Under the nose of a robot's outer arm runs a belt drive that fingers must not reach. Please design its guard.

Datum is the tool shaft's axis and the arm's flat underside; x runs toward the elbow. Depths are below the underside.

- Large pulley on the axis: 59.1 mm across with its belt, down to 15; its 34 mm hub and cushion go down to 31.
- Small pulley at x 52: 22 mm across, down to 17. It shifts 4 mm forward or 1.5 back for tensioning.
- Shaft collar: 34 mm, 35 over its screw; it rises to depth 31 and must pass freely.
- M3 threads: x −14, 39 mm to each side; x 40, 31 mm to each side.

Stay within 48 mm of the axis at the front and above a depth of 45. Tools must open straight. Indoor use, 500 a year.

The parts inside get narrower with depth, so the guard does too: two steps, 10.5 and 20.5 mm deep, then a 49 mm boss down to 35. That shape leaves a straight-opening mould, and at 500 a year I injection mould it in ABS with 2 mm walls and 1.5° of draft.

The second step leaves about 1.7 mm round the large pulley's belt. At the small pulley 2.3 mm remains with the belt fully tightened, and 1.5 mm below it. The boss ends in a floor with a 37 mm hole, which gives the collar 1.5 mm all round, or 1 mm over its screw, and still covers the pulley.

Four lugs, 2 mm thick with 3.4 mm holes, spread from the rim to the arm's threads; the front pair stays within 46 mm of the axis. Inside corners have a 1 mm radius, so they don't start cracks. Only at the narrow ledge between the two steps is it 0.5 mm, a quarter of the wall, which is about the least that ABS should have.

The model, in build123d:

```python
"""Nose cover."""

import functools
import math
from build123d import *

ARM_L = 205
CLEAR = {3: 3.4, 4: 4.5, 5: 5.5, 6: 6.6, 8: 9}


def polar(r, angle, at=(0, 0)):
    return (at[0] + r * math.cos(math.radians(angle)), at[1] + r * math.sin(math.radians(angle)))


def both_sides(*points):
    return [(x, side * y) for x, y in points for side in (-1, 1)]


BELT_PITCH = 3
MODULE = BELT_PITCH / math.pi
ROLL_TEETH = (20, 60)
ROLL_BELT_L = 231


def centres(length, teeth):
    """Centre distance of two pulleys under a stock belt."""
    free, step = length - BELT_PITCH * sum(teeth) / 2, (teeth[1] - teeth[0]) * MODULE
    return round((free + math.sqrt(free**2 - 2 * step**2)) / 4, 1)


IDLER = (-ARM_L + centres(ROLL_BELT_L, ROLL_TEETH), 0)
NOSE_HOLE = 37
NOSE_STEPS, NOSE_BOSS, NOSE_WALL = [(10.5, 35, 21), (20.5, 33.5, 17)], (35, 49), 2
NOSE_ROOT, NOSE_EDGE = NOSE_WALL / 2, 0.5  # radii in the corners, and on the edges and the narrow ledge
NOSE_SCREWS = both_sides((-14, 39), (40, 31))


def round_about(*circles):
    """The outline drawn tight round circles (x, y, r), given anticlockwise."""
    ways = []
    for (ax, ay, ar), (bx, by, br) in zip(circles, circles[1:] + circles[:1]):
        ways.append(math.degrees(math.atan2(by - ay, bx - ax) - math.acos((ar - br) / math.hypot(bx - ax, by - ay))))
    with BuildSketch() as sketch:
        with BuildLine():
            for k, (x, y, r) in enumerate(circles):
                nx, ny, nr = circles[(k + 1) % len(circles)]
                sweep = (ways[k] - ways[k - 1]) % 360
                if 1e-6 < sweep < 360 - 1e-6:
                    CenterArc((x, y), r, ways[k - 1], sweep)
                Line(polar(r, ways[k], (x, y)), polar(nr, ways[k], (nx, ny)))
        make_face()
    return sketch.sketch


def discs(d, at=((0, 0),)):
    with BuildSketch() as sketch:
        with Locations(*at):
            Circle(d / 2)
    return sketch.sketch


def pad(sketch, z0, z1, mode=Mode.ADD, on=Plane.XY):
    extrude(on.offset(z0) * sketch, z1 - z0, dir=on.z_dir, mode=mode)


def cut(sketch, z0, z1, on=Plane.XY):
    pad(sketch, z0, z1, Mode.SUBTRACT, on)


def drafted(sketch, z0, z1, draft, edge=0, mode=Mode.ADD):
    """The sketch lies at z0 and narrows toward z1, where its edge may be rounded."""
    for face in sketch.faces():
        solid = Solid.extrude_taper(face if face.normal_at().Z > 0 else -face, (0, 0, abs(z1 - z0)), draft)
        if edge:
            solid = solid.fillet(edge, solid.faces().sort_by(Axis.Z)[-1].edges())
        add(Pos(0, 0, z0) * (solid if z1 > z0 else solid.mirror(Plane.XY)), mode=mode)


@functools.cache
def nose_body(inset=0):
    """The nose cover's outside, or with the wall as inset its inside."""
    with BuildPart() as part:
        top = 0
        for (depth, front, rear), edge in zip(NOSE_STEPS, (NOSE_EDGE, NOSE_ROOT if inset else NOSE_EDGE + NOSE_WALL)):
            drafted(round_about((0, 0, front - inset), (IDLER[0] + ARM_L, 0, rear - inset)), top, inset - depth, 1.5, edge)
            top = inset - depth + 1
        drafted(discs(NOSE_BOSS[1] - 2 * inset), top, inset - NOSE_BOSS[0], 1.5, NOSE_ROOT if inset else NOSE_EDGE)
        floor, ledge = [face.inner_wires().edges() for face in part.faces().filter_by(Plane.XY).sort_by(Axis.Z)[1:3]]
        fillet(floor, NOSE_ROOT + inset)
        fillet(ledge, NOSE_EDGE)
    return part.part


def nose_outside():
    with BuildPart() as part:
        add(nose_body())
        for x, y in NOSE_SCREWS:
            drafted(round_about((x, y, 4.5), (x + (6 if x < 0 else -6), y / 2, 10)), 0, -NOSE_WALL, 2)
            fillet(part.edges(Select.NEW), NOSE_ROOT)
    return part.part


with BuildPart() as part:
    add(nose_outside())
    add(nose_body(NOSE_WALL), mode=Mode.SUBTRACT)
    cut(discs(NOSE_HOLE), -NOSE_BOSS[0], 0)
    cut(discs(CLEAR[3], NOSE_SCREWS), -NOSE_WALL, 0)

result = part.part
```
